A roller pushes this part through the wall of a gripper's body, and the part presses on the side of a sliding jaw to brake it.

Datum is the outside of the wall, which has a reamed 6.5 mm guide hole, 11.5 mm long. Inward, the jaw's hardened face lies at 11.54 mm. Outward, the roller touches at 5.0 mm. It is 4 mm thick and 8 mm long, its middle 1 mm off the hole's axis. Its line of contact wanders across that axis, from 3.5 mm on one side when it first touches to 1.75 mm on the other. Outside the wall there is a round room of 12.2 mm.

The force is 1,500 N. At release the part must lift off the jaw by itself, by 0.06 mm; an O-ring of 6 × 1.5 mm is to hand for that. Greased, indoors. 400 are needed yearly.

The jaw needs a round face that fits the guide, and the roller needs a wide one, so the pad is a pin with a head. From roller to jaw it measures 5.0 + 11.54 = 16.54 mm.

The head is 12 mm across and carries the roller's line wherever it stands under full load. Line contact gives 0.418 × √(1,500 × 206,000 / (7.6 × 2)) ≈ 1,900 N/mm². Only hard steel takes that, so the pad is turned from 100Cr6, hardened through to 60 HRC and ground on shank and both faces.

The shank is 6.45 mm, with 0.05 mm of play in the guide, and takes up the tilt from the off-centre roller. It presses on the jaw with about 56 N/mm² on average.

The head's underside stands 1.3 mm off the wall. The 1.5 mm O-ring lies squeezed in that gap and lifts the pad at release. A groove 1 mm wide, 5.6 mm at its root, lets the wheel run out under the head.

CAD program (CadQuery, mm):

```python
"""Clamp pad. Its origin is the middle of the face that meets the jaw, with z toward the roller; the outside of the wall lies at z = 11.54."""

import cadquery as cq

EDGE = 0.3
WIDTH = 77
SIDE_Y = WIDTH / 2
TRACK_Y = 18  # middle of the T-slot in which the jaw slides
FOOT_W = 18
SLIDING_CORD_DEPTH = 1.3  # gap between wall and head, which squeezes the 1.5 mm O-ring
PLAY = 0.04  # a side, in the T-slot as cut; the anodising leaves 0.025
JAW_FOOT_W = FOOT_W - 2 * PLAY
CLAMP_Y = 49.3
ROLLER_D = 4
WEDGE_T = 3.6
PAD_D = 6.5
PAD_HEAD_D = 12
PAD_Y, PAD_BACK = TRACK_Y + JAW_FOOT_W / 2, CLAMP_Y - WEDGE_T / 2 - ROLLER_D
PAD_L, PAD_SHANK = PAD_BACK - PAD_Y, SIDE_Y + SLIDING_CORD_DEPTH - PAD_Y


def solid_section(outline):
    """A half section of (diameter, z) points, to revolve about z."""
    points = [(0, outline[0][1]), *outline, (0, outline[-1][1])]
    return cq.Workplane("XZ").polyline([(d / 2, z) for d, z in points]).close()


PAD_FIT_D, PAD_RELIEF_D, PAD_RELIEF_W = PAD_D - 0.05, 5.6, 1
PAD_OUTLINE = [(PAD_FIT_D - 2 * EDGE, 0), (PAD_FIT_D, EDGE), (PAD_FIT_D, PAD_SHANK), (PAD_HEAD_D, PAD_SHANK), (PAD_HEAD_D, PAD_L - EDGE), (PAD_HEAD_D - 2 * EDGE, PAD_L)]

relief = (
    cq.Workplane("XZ")
    .moveTo((PAD_RELIEF_D + PAD_D) / 2, PAD_SHANK - PAD_RELIEF_W / 2)
    .slot2D(PAD_D, PAD_RELIEF_W)
    .revolve(360, (0, 0, 0), (0, 1, 0))
)
pad = solid_section(PAD_OUTLINE).revolve(360, (0, 0, 0), (0, 1, 0)).cut(relief)

result = pad
```
